Design the last gear of a track drive in a small robot. It turns the track's shaft at 12/52 of its pinion's speed.

Distances run along the shaft from the inner gearbox plate:
- The plates are 12 mm apart. A bearing flange takes 0.8 mm at each.
- The shaft is 6 mm, knurled to 6.06 mm from 1.5 to 10 mm, where the gear is pressed on.
- Pinion: hardened steel, 12 teeth, module 0.6, 20°, profile shift +0.3. Its axis is 19.2 mm away and its teeth run from 0.2 to 6.3 mm.
- A larger wheel on the pinion's axle, 14.8 mm in tip radius, fills 6.3 to 10.8 mm.

Torque is 0.6 N m in steady running and 1.0 N m at peak, at about 170 rpm. The gearbox is greased but not sealed. Ten gears are needed a year.

The speed ratio sets 52 teeth, and a shift of −0.3 balances the pinion's +0.3 at the 19.2 mm centre distance. The pitch radius is 15.6 mm, so the peak tooth force is 1.0 / 0.0156 = 64 N.

With a 4.5 mm face the bending stress is about 64 / (4.5 × 0.6 × 0.35) = 68 MPa. That is around the yield strength of acetal. I use toughened 42CrMo4, which also stands up to the hardened pinion. The blank is turned, drilled and hobbed, and the bore is reamed.

The toothed disc ends 0.8 mm short of the neighbouring wheel. Beyond it only a hub continues. That wheel leaves 19.2 − 14.8 = 4.4 mm of radius, so the hub is 8.2 mm across. Its 10 mm length covers the whole knurl and leaves 0.4 mm between the bearing flanges. Six 6.5 mm holes lighten the disc and leave 2.4 mm under the teeth.

The model, in build123d:

```python
"""Output gear. z = 0 is its inner face, 1 mm from the inner gearbox plate; z runs toward the outer plate."""

import math
from build123d import *

def polar(radius, angle, centre=(0, 0)):
    return centre[0] + radius * math.cos(math.radians(angle)), centre[1] + radius * math.sin(math.radians(angle))


def ring_of(radius, count, start=0, centre=(0, 0)):
    return [polar(radius, start + 360 * k / count, centre) for k in range(count)]


LEAD_IN = 0.3
MODULE = 0.6
OUTPUT_Z = 52
SHIFT = 0.3
BACKLASH = 0.06
GEAR_ROOM = 12
GEAR_W = 4.5
SHAFT_D = 6
BUSH_FLANGE = (10, 0.8)


def outline(*corners):
    """A closed outline through corners (x, y), or (x, y, radius) where it is rounded."""
    runs = []
    for before, here, after in zip(corners[-1:] + corners[:-1], corners, corners[1:] + corners[:1]):
        p, radius = Vector(here[:2]), here[2] if len(here) > 2 else 0
        u, v = (Vector(before[:2]) - p).normalized(), (Vector(after[:2]) - p).normalized()
        half = math.radians(u.get_angle(v)) / 2
        back = radius / math.tan(half)
        runs.append([p + u * back, p + (u + v).normalized() * (radius / math.sin(half) - radius), p + v * back] if radius else [p])
    return joined(runs)


def joined(runs):
    """A face from single points and three-point arcs, with straight lines between them."""
    edges = []
    for run, following in zip(runs, runs[1:] + runs[:1]):
        if len(run) == 3:
            edges.append(Edge.make_three_point_arc(*run))
        if (Vector(run[-1]) - Vector(following[0])).length > 1e-6:
            edges.append(Edge.make_line(run[-1], following[0]))
    face = Face(Wire(edges))
    return face if face.normal_at().Z > 0 else -face


def tooth(module, teeth, angle, shift=0, backlash=BACKLASH):
    """One involute tooth, 20 degrees, about the given angle: root, flank, flank, root."""
    pitch = module * teeth / 2
    base, root, tip = pitch * math.cos(math.radians(20)), pitch + module * (shift - 1.25), pitch + module * (shift + 1)
    roll = lambda r: math.sqrt(max(r * r / base ** 2 - 1, 0))
    involute = lambda r: roll(r) - math.atan(roll(r))
    thick = module * (math.pi / 2 + 2 * shift * math.tan(math.radians(20))) - backlash
    half = lambda r: math.degrees(thick / 2 / pitch + involute(pitch) - involute(r))
    start = max(base, root)
    flank = [start, 0.6 * start + 0.4 * tip, tip]
    return [[polar(root, angle - half(root))], [polar(r, angle - half(r)) for r in flank],
            [polar(r, angle + half(r)) for r in flank[::-1]], [polar(root, angle + half(root))]]


def gear(module, teeth, shift=0, backlash=BACKLASH):
    return joined([run for k in range(teeth) for run in tooth(module, teeth, 360 * k / teeth, shift, backlash)])


def rounds(plane, points, diameter):
    with BuildSketch() as sketch:
        with Locations(*points):
            Circle(diameter / 2)
    return plane * sketch.sketch


def half_section(profile):
    """The half section (radius, z) of a round piece, to be revolved about Z."""
    return Plane.XZ * outline(*profile)


def turned(outside, bore=0, lead=0):
    """The half section of a round piece, with a through bore whose mouths are chamfered by lead."""
    low, high, r = outside[0][1], outside[-1][1], bore / 2
    return half_section([(r + lead, low), *outside, (r + lead, high), *([(r, high - lead), (r, low + lead)] if lead else [])])


def reamed(bore, length):
    """The room of a bore from z = 0, chamfered at both mouths."""
    return turned([(bore / 2 + LEAD_IN, 0), (bore / 2, LEAD_IN), (bore / 2, length - LEAD_IN), (bore / 2 + LEAD_IN, length)])


CUT = Mode.SUBTRACT
OUTPUT_GEAR_L, OUTPUT_HUB_D = GEAR_ROOM - 2 * BUSH_FLANGE[1] - 0.4, 8.2
OUTPUT_HOLES, OUTPUT_HOLE_D = ring_of(9, 6), 6.5

with BuildPart() as wheel:
    extrude(gear(MODULE, OUTPUT_Z, -SHIFT), GEAR_W)
    extrude(rounds(Plane.XY, [(0, 0)], OUTPUT_HUB_D), OUTPUT_GEAR_L)
    revolve(reamed(SHAFT_D, OUTPUT_GEAR_L), Axis.Z, mode=CUT)
    extrude(rounds(Plane.XY, OUTPUT_HOLES, OUTPUT_HOLE_D), GEAR_W, mode=CUT)

result = wheel.part
```
